Behind the windshield of a wooden toy car, a dashboard rests on two side walls, and this part is either of them. It also backs the windshield, which leans rearward by 8.5 degrees, when a child pushes on it. Distances run rearward from the foot of the windshield's rear face, heights from the deck's top. The 3 mm deck has a slot 3 mm wide from 6.8 to 24.8 mm. The dashboard is 3 mm thick and square to the windshield, its underside 44.5 mm up the slope; its slot lies 12 to 20 mm behind the windshield, measured along the board, which is 27.5 mm deep. A cross wall, 3 mm thick, stands from 26.8 to 29.8 mm and has a side tab 15 to 22 mm up. There is no glue: the slots in deck and dashboard are cut 0.04 mm short of these figures at each end, to grip their tabs. Two a car make 2,000 a year.

Every slot is 3 mm wide, so this is a flat plate of 3 mm plywood, laser-cut.

The outline follows its neighbours. The front edge leans back 8.5 degrees and lies against the windshield over the full 44.5 mm. The top edge is square to it and carries the dashboard. The rear edge stands at 31.8 mm, which leaves 2 mm of wood behind the cross wall's slot.

- The top tab is 8 mm wide and ends flush with the dashboard.
- The foot's tab is 18 mm long and as deep as the deck. Two slits, 0.7 mm wide, run from it up into the plate, so the tab can give a little lengthwise while the slot grips it. Each slit ends in a 1.4 mm round eye, which spares the wood a sharp notch.
- The cross wall's slot is 0.08 mm shorter than its tab and holds it by friction.

The part in build123d (millimetres):

```python
"""Cowl side, lying flat: x runs forward from the foot of its rear edge, y up from the deck's top.

SCREEN_Y, COWL_Y, COWL_BACK_Y, COWL_TAB and the slits count forward from the car's rear axle, 129.8 mm behind the windshield's foot.
"""

import math
from build123d import *

T = 3  # sheets sanded to +-0.1; slots are cut to the thickness measured on each batch
GRIP = 0.08  # a mortise is this much shorter than its tab
LEAD_IN = 0.6
SLIT_W, SLIT_EYE = 0.7, 1.4  # the slits that make a tab springy
SCREEN_Y, SCREEN_LEAN = 129.8, 8.5  # foot of its rear face
DASH_AT = 44.5
DASH_TAB = (12, 20)
COWL_Y = 98
COWL_BACK_Y = 100
COWL_PIN = (15, 22)
COWL_TAB = (105, 123)
COWL_SLITS = [[(122, 13), (110, 0), (110, -T)], [(122.5, 6.5), (116, 0), (116, -T)]]


def sin(degrees):
    return math.sin(math.radians(degrees))


def cos(degrees):
    return math.cos(math.radians(degrees))


def tan(degrees):
    return math.tan(math.radians(degrees))


def hands(corners, pair):
    return [corners, [(-c[0], *c[1:]) for c in reversed(corners)]] if pair else [corners]


def outline(corners, mode=Mode.ADD, pair=False):
    """A polygon with rounded corners; pair: and its mirror image."""
    for ring in hands(corners, pair):
        points, turns = [Vector(*c[:2]) for c in ring], []
        for corner, before, here, after in zip(ring, points[-1:] + points, points, points[1:] + points[:1]):
            if len(corner) == 2:
                turns.append([here])
                continue
            back, on = (before - here).normalized(), (after - here).normalized()
            half, radius = back.get_angle(on) / 2, corner[2]
            turns.append([here + back * (radius / tan(half)), here + (back + on).normalized() * (radius / sin(half) - radius), here + on * (radius / tan(half))])
        edges = []
        for turn, following in zip(turns, turns[1:] + turns[:1]):
            if len(turn) == 3:
                edges.append(Edge.make_three_point_arc(*turn))
            if (following[0] - turn[-1]).length > 1e-6:
                edges.append(Edge.make_line(turn[-1], following[0]))
        add(Face(Wire(edges)), mode=mode)


def panel(us, vs, radius=0, mode=Mode.ADD, pair=False):
    corners = [(us[0], vs[0]), (us[1], vs[0]), (us[1], vs[1]), (us[0], vs[1])]
    outline([(*c, radius) for c in corners] if radius else corners, mode, pair)


def window(us, vs, radius=0, pair=False):
    panel(us, vs, radius, Mode.SUBTRACT, pair)


def layer(start, thick=T):
    return (start, start + thick)


def tight(span):
    return (span[0] + GRIP / 2, span[1] - GRIP / 2)


def mortise(us, vs, pair=False):
    """A slot as wide as the sheet, whose two ends grip its tab."""
    window(*((tight(us), vs) if us[1] - us[0] > vs[1] - vs[0] else (us, tight(vs))), pair=pair)


def holes(spots, d, pair=False):
    with Locations(*(spot for ring in hands(spots, pair) for spot in ring)):
        Circle(d / 2, mode=Mode.SUBTRACT)


def tab_corners(span, root, length):
    tip, lead = root + length, math.copysign(LEAD_IN, length)
    return [(span[0], root), (span[0], tip - lead), (span[0] + LEAD_IN, tip), (span[1] - LEAD_IN, tip), (span[1], tip - lead), (span[1], root)]


def tab(us, v, length, pair=False):
    """A tab that points up, or down if its length is negative."""
    outline(tab_corners(us, v, length), pair=pair)


def slits(paths, pair=False, eye=SLIT_EYE):
    """Spring slits, each from its eye out to the edge."""
    for path in paths:
        for points in hands(path, pair):
            for a, b in zip(points, points[1:]):
                SlotCenterPoint((Vector(*a) + Vector(*b)) / 2, b, SLIT_W, mode=Mode.SUBTRACT)
        if eye:
            holes(path[:1], eye, pair)


def datum(u=0, v=0):
    """The sketch plane of a piece whose origin lies at (u, v) of the body."""
    return Plane(origin=(-u, -v, 0))


def on_screen(up, ahead):
    """(y, h) of a point so far up the windshield and ahead of its rear face."""
    return (SCREEN_Y - up * sin(SCREEN_LEAN) + ahead * cos(SCREEN_LEAN), up * cos(SCREEN_LEAN) + ahead * sin(SCREEN_LEAN))


def dash_underside(y):
    top_y, top_h = on_screen(DASH_AT, 0)
    return top_h - (top_y - y) * tan(SCREEN_LEAN)


with BuildPart() as side:
    with BuildSketch(datum(COWL_Y)):
        outline([(COWL_Y, 0), on_screen(0, 0), on_screen(DASH_AT, 0), (COWL_Y, dash_underside(COWL_Y))])
        outline([on_screen(up, -back) for back, up in tab_corners(DASH_TAB, DASH_AT - 1, T + 1)])
        tab(COWL_TAB, 0, -T)
        slits(COWL_SLITS)
        mortise(layer(COWL_BACK_Y), COWL_PIN)
    extrude(amount=T)

result = side.part
```
